Needed: the rear half of a small hollow float that rights a drag vane on a pool robot, 30,000 a year. Positions count from the joint with the front half, forward positive. The front half is an ASA cap 50 mm across, with a spigot 46 to 46.6 mm wide that reaches back to -1.5 mm; the two are joined for good, watertight and without glue. The float sits in a 50.6 mm hole in the vane's web, which lies between -0.1 and -2.3 mm. Over two opposite 60° arcs, which also hold the notches for the cap's lugs, the web's back is cut away to -1.7 mm. Lugs on the cap hold it from the front, so this half must bear on the web from behind. It should add 6.5 to 8.5 g of net lift: with less the vane does not rise, with more the water's drag cannot lay it back. Depth brings 0.2 bar, and the vane stands in sun and chlorinated water.

Lift has an upper limit here as well as a lower one, so the depth of the cup is the main choice. At 6.2 mm it displaces 12.6 ml and weighs about 5 g, leaving 7.6 g.

It is moulded in ASA, like the cap, so that the two weld ultrasonically, and ASA stands the sun. Two flat faces would have no ridge to melt, and their weld could not be relied on to be watertight. So this half's rim carries a pointed ridge all round, 0.3 mm high and 0.6 mm wide at its root, in the middle of its 1.6 mm face. The cap's face stays flat, and the ridge melts against it into a film of about 0.5 x 0.6 x 0.3 / 1.6 = 0.06 mm. Back and side walls are 1.6 mm thick. At 0.2 bar the back, taken as a clamped disc of 23.4 mm radius, sees 0.75 x 0.02 x 23.4² / 1.6² = 3.2 MPa.

The outside is 50 mm across and passes the web's hole with 0.3 mm all round. A flange of 54 mm diameter, 1.6 mm thick, bears on the back of the web between the two cut-away arcs, where it laps the hole's edge by 1.7 mm. The side wall runs on through the web to the joint, where its 46.8 mm bore takes the cap's spigot.

CAD program (build123d, mm):

```python
"""Float cup. z = 0 is the middle of the vane's web, the joint with the cap lies at z = 1.2, and +z is forward."""

import math
from build123d import *

VANE_WEB = 2.2
FLOAT_R = 25
FLOAT_WALL = 1.6
FLOAT_BACK = 5
RIDGE_W, RIDGE_H = 0.6, 0.3  # on the rim; it melts against the cap in the ultrasonic weld


def outline(*corners):
    """A face through corners (x, y) or (x, y, radius)."""
    points, runs = [Vector(c[:2]) for c in corners], []
    for k, corner in enumerate(corners):
        at = points[k]
        back, on = (points[k - 1] - at).normalized(), (points[(k + 1) % len(points)] - at).normalized()
        radius, half = corner[2] if len(corner) > 2 else 0, math.radians(back.get_angle(on)) / 2
        run = radius / math.tan(half)
        runs.append((at + back * run, at + (back + on).normalized() * (radius / math.sin(half) - radius), at + on * run) if radius else (at,))
    edges = []
    for run, following in zip(runs, runs[1:] + runs[:1]):
        edges += [Edge.make_three_point_arc(*run)] if len(run) > 1 else []
        edges += [Edge.make_line(run[-1], following[0])] if (following[0] - run[-1]).length > 1e-6 else []
    return Face(Wire(edges))


def turn(*corners, mode=Mode.ADD):
    """Feature: a half section (radius, height[, corner radius]) revolved about z, at each current place."""
    add(Solid.revolve(Plane.XZ * outline(*corners), 360, Axis.Z), mode=mode)


FLOAT_SEAM = VANE_WEB / 2 + 0.1

# behind the vane; it is shallow, so that the float rights the vane with only 11 mN m and little drag lays it back
inner, flange, ridge_r = FLOAT_R - FLOAT_WALL, -VANE_WEB / 2, FLOAT_R - FLOAT_WALL / 2
with BuildPart() as cup:
    turn((0, -FLOAT_BACK), (FLOAT_R - 0.1, -FLOAT_BACK, 1.5), (FLOAT_R, flange - 1.6), (FLOAT_R + 2, flange - 1.6), (FLOAT_R + 2, flange), (FLOAT_R, flange), (FLOAT_R, FLOAT_SEAM), (ridge_r + RIDGE_W / 2, FLOAT_SEAM), (ridge_r, FLOAT_SEAM + RIDGE_H), (ridge_r - RIDGE_W / 2, FLOAT_SEAM), (inner, FLOAT_SEAM), (inner - 0.1, FLOAT_WALL - FLOAT_BACK, 0.5), (0, FLOAT_WALL - FLOAT_BACK))

result = cup.part
```
